Two of these go into each pump's regulator, 16,000 a year, to switch a control port between pressure and return. Each slides in a honed 6.5 mm iron bore. From the front plug's face, where the spool rests, an 8 mm counterbore ends at 5 mm; the 4 mm ports are centred at 24 (control) and 34 (return), and pressure stands ahead of the control port. The control port must be open to return at rest, just shut after 1 mm and open to pressure at 2 mm, where the travel ends. Behind the return port lies a spring room, from 49 mm on, which may hold 250 bar of its own. A spring seat with a 90° hollow, its apex at 53 mm, pushes back with up to 1.2 kN.

The control port spans 22 to 26 mm, and that fixes the first land. It is 4 mm long and rests at 21 to 25, which leaves 1 mm open to return. After 1 mm it just covers the port, and at 2 mm it opens 1 mm to pressure. The second land, 37 to 41.5 mm, keeps the return port apart from the spring room at both ends of the travel.

I turn the spool from 16MnCr5, carburise it and grind the lands to 6.48 mm, for 0.02 mm of play. Fine grooves, 0.5 mm wide, run round both lands and even out the pressure, so the spool isn't pressed to one side.

A 7.5 mm head, 3 mm thick, rests on the plug and meets the counterbore's step after 2 mm. Between the lands the stem is 4 mm thick; 1.2 kN gives about 95 MPa in it. Its rear end is a 90° cone that centres itself in the spring seat.

The part in OpenSCAD (millimetres):

```openscad
// Spool.

$fn = 96;

SPOOL_D = 6.48;
SPOOL_STEM_D = 4;
SPOOL_L = 52.5;
SPOOL_LANDS = [[21, 25], [37, 41.5]];
SPOOL_HEAD = [7.5, 3];
SPOOL_GROOVES = [22.4, 23.6, 38, 39.25, 40.5];  // they even out the pressure round the lands
SPOOL_GROOVE = [5.7, 0.5];  // floor, width

module spool_outline() {
    stem = SPOOL_STEM_D / 2;
    r = SPOOL_D / 2;
    lands = [
        for (land = SPOOL_LANDS)
            each [[stem, land[0]], [r, land[0]], [r, land[1]], [stem, land[1]]]
    ];
    head = [
        [1.5, 0],
        [SPOOL_HEAD[0] / 2, 0.8],
        [SPOOL_HEAD[0] / 2, SPOOL_HEAD[1]],
        [stem, SPOOL_HEAD[1]]
    ];
    polygon(concat(
        [[0, 0]],
        head,
        lands,
        [[stem, SPOOL_L - stem + 0.5], [0.5, SPOOL_L], [0, SPOOL_L]]
    ));
}

module spool() {
    rotate_extrude()
        difference() {
            spool_outline();
            for (z = SPOOL_GROOVES)
                translate([SPOOL_GROOVE[0] / 2, z - SPOOL_GROOVE[1] / 2])
                    square([SPOOL_D, SPOOL_GROOVE[1]]);
        }
}

spool();
```
